Each arm of a robot's wrist fork has a toothed belt in an open trough, and each trough needs a lid. Datum: the front pulley's axis on the trough's flat rim; the rear axis is at x −296 mm.

The rim's outer edge runs 116 mm round each axis and draws in to 105 mm midway. Pulleys end 5 mm below it. M8 threads: 103 mm from the front axis at ±30° and ±90°, 103 mm from the rear axis at 90°, 150°, 210° and 270°, and at x −98.7 and −197.3, z ±94. M10 threads: x −246, z ±100.

Workpieces and fixtures pass close by, so nothing may stand proud. Dust and wash water must stay out. Every kilogram here hangs at the end of the reach. We use 300 a year, two per robot, and would like one part for both sides.

Weight decides the material. In 6061 plate the lid weighs about 4.2 kg, where steel would weigh over 12. It is routed from plate in one clamping, with no pattern or die.

The inside can stay flat because the pulleys end below the rim. The outline follows the rim's edge: two round ends and a drawn-in waist. Its upper edge is rounded by 2.5 mm, so a passing part slides off.

The 15 mm thickness comes from the screw heads. An M8 head is 8 mm high and sits in a 9 mm counterbore over 6 mm of metal. Nothing stands out. All fourteen screws are M8. At x −246 an M10 screw would need an 18 mm counterbore, which would leave only 1.4 mm of metal to the lid's side and cut into its rounded edge, and a knock can bend so thin a lip onto the screw head. The 15 mm counterbore of an M8 screw leaves 2.9 mm there and clears the rounding. The fork's designer is asked to tap these two holes in each rim M8, 18 mm deep, instead of M10. This must be settled before the lid is made: an M8 screw finds no hold in an M10 thread, and an M10 screw doesn't pass the lid's 9 mm hole. The flat underside takes sealant all round. The holes are symmetrical about the line through both axes, so the same lid, turned round, fits the other side.

CAD program (CadQuery, mm):

```python
"""Belt cover. The origin is the brief's datum; the brief's z is y here, and z points out of the trough."""

import math
import cadquery as cq

CLEARANCE = {3: 3.4, 4: 4.5, 6: 6.6, 8: 9, 10: 11, 12: 13.5, 16: 17.5, 20: 22, 30: 33}  # ISO 273 medium


def polar(radius, angle, centre=(0, 0)):
    return centre[0] + radius * math.cos(math.radians(angle)), centre[1] + radius * math.sin(math.radians(angle))


def corners(x, y, centre=(0, 0)):
    return [(centre[0] + a * x, centre[1] + b * y) for a, b in ((1, 1), (-1, 1), (-1, -1), (1, -1))]


CROSS_X = -296  # the rear pulley's axis, one belt's span behind the front one
FORK_END = 116
FORK_WAIST = 105
COVER_SPOTS = [polar(103, a, (x, 0)) for x, angles in ((0, (-90, -30, 30, 90)), (CROSS_X, (90, 150, 210, 270))) for a in angles] + corners(-CROSS_X / 6, 94, (CROSS_X / 2, 0))
COVER_SPOTS += [(-246, 100), (-246, -100)]  # M8 here too: the counterbore of an M10 would cut into the rounded edge


def dog_bone(end, waist):
    """Two round ends, on the front and the rear pulley's axis, and a drawn-in waist between them."""
    half = -CROSS_X / 2
    radius = (half**2 + waist**2 - end**2) / (2 * (end - waist))
    x, z = polar(end, 180 - math.degrees(math.atan2(waist + radius, half)))
    return (
        cq.Workplane("XY")
        .moveTo(x, -z)
        .threePointArc((end, 0), (x, z))
        .threePointArc((-half, waist), (CROSS_X - x, z))
        .threePointArc((CROSS_X - end, 0), (CROSS_X - x, -z))
        .threePointArc((-half, -waist), (x, -z))
        .close()
    )


BELT_COVER_THICK, BELT_COVER_EDGE, COVER_GRIP = 15, 2.5, 6


def make_belt_cover():
    return (
        dog_bone(FORK_END, FORK_WAIST)
        .extrude(BELT_COVER_THICK)
        .faces(">Z")
        .edges()
        .fillet(BELT_COVER_EDGE)
        # M8 counterbores
        .faces(">Z")
        .workplane(origin=(0, 0, BELT_COVER_THICK))
        .pushPoints(COVER_SPOTS)
        .cboreHole(CLEARANCE[8], 15, BELT_COVER_THICK - COVER_GRIP)
    )


result = make_belt_cover()
```
